A mower blade must clip on to its spinning hub and come off again with a squeeze of two fingers, no tools. Heights are from the hub face on which the blade's steel disc lies; the disc is 1.5 mm thick and hangs below it. The disc has two opposite windows from 30 to 45 mm radius, 52° wide. Above, the hub's flange has its top at 3 and is cut back to 35 mm from the axis on the two window sides. In the middle a round boss, 24 mm across up to 7.5 and 17.6 mm above that, rises to 24.6; from there a neck, 14.4 mm across with flats 12.8 mm apart, rises to a washer at 28. The hub's pins drive the blade, so this piece only keeps its 3 N of weight from falling or shaking off, at 3,300 rpm among wet grass and grit. Output is 20,000 mowers a year, one each.

The piece has to spring at every blade change without a set and stay put at speed, so it is one moulding in acetal.

A stiff saddle stands on the flange: a 3 mm roof on two webs, with its top at 27.8, just under the washer. Its hole fits the neck's flats, so it can't turn. From the roof two legs, 20 mm wide, hang beyond the webs' ends and through the windows. Only the legs bend.

Each has a barb that laps the disc's edge by 2 mm, 0.2 mm below it. The barbs face outward, so spinning presses them home. To free the blade, a leg moves in 2 mm at about 27 mm from its root. Reckoned at its root's thickness of 2.8 mm, that takes 3 x 2,800 x 37 x 2 / 27³ = 32 N, a firm squeeze but within the strength of two fingers.

The barbs' sloped undersides let a new blade push on. The mould parts at the barbs, and its core rises through the saddle, so it needs no slide.

CAD program (CadQuery, mm):

```python
"""Blade catch. A saddle that stands on the hub's flange, with two sprung hooks under the blade's disc. Only the legs bend: spinning presses them home, and squeezing frees the blade."""

import cadquery as cq

WALL = 3
WASHER_T = 2
BLADE_Z = -60
DISC_T = 1.5
WINDOW_R = (30, 45)
CATCH_BARB = -2.8
CATCH_HALF = 10
BARB_LAP, CATCH_TIP, LEG_T, SADDLE, WEB_T = 2, -7.5, (2.2, 2.8), (15, 40), 2.2
SHAFT_SHOULDER = -30
HUB_NECK, HUB_NECK_FLAT, CATCH_PLAY = 14.4, 6.4, 0.2
HUB_TOP = SHAFT_SHOULDER - WASHER_T - BLADE_Z


def side_prism(half):
    """A profile from its right half, given as (x, z), drawn across the mower."""
    profile = half + [(-x, z) for x, z in half[::-1]]
    return cq.Workplane("XZ").polyline(profile).close().extrude(400, both=True)


def hub_neck(play=0):
    """The hub's neck, a round with two flats."""
    flats = cq.Workplane("XY").box(2 * (HUB_NECK_FLAT + play), 2 * HUB_NECK, 4 * HUB_TOP)
    return cq.Workplane("XY").circle(HUB_NECK / 2 + play).extrude(HUB_TOP).intersect(flats)


def saddle_channel():
    """The room between the two webs of the blade catch."""
    return side_prism([(SADDLE[0] - WEB_T, WALL), (SADDLE[0] - WEB_T - 0.3, HUB_TOP - CATCH_PLAY - WALL)])


r, top, hook = WINDOW_R[1] - 0.1, HUB_TOP - CATCH_PLAY, -DISC_T - CATCH_PLAY
barb, (half, reach) = WINDOW_R[1] + BARB_LAP, SADDLE

flank = [(CATCH_HALF - 0.1, -9), (CATCH_HALF, CATCH_BARB), (CATCH_HALF - 0.5, 40)]
legs = (
    cq.Workplane("XZ")
    .polyline([
        (0, top), (r - 0.3, top), (r, hook), (barb, hook), (barb, CATCH_BARB), (r - 0.5, CATCH_TIP),
        (r - LEG_T[0] + 0.1, CATCH_TIP), (r - 0.3 - LEG_T[1], top - WALL), (0, top - WALL),
    ])
    .close()
    .revolve(360, (0, 0, 0), (0, 1, 0))
    .intersect(side_prism(flank))
)

saddle = (
    cq.Workplane("XY", origin=(0, 0, WALL))
    .placeSketch(cq.Sketch().rect(2 * half, 2 * reach).vertices().fillet(1))
    .extrude(top - WALL, taper=0.5)
    .cut(saddle_channel())
)

result = legs.union(saddle).cut(hub_neck(0.1))
```
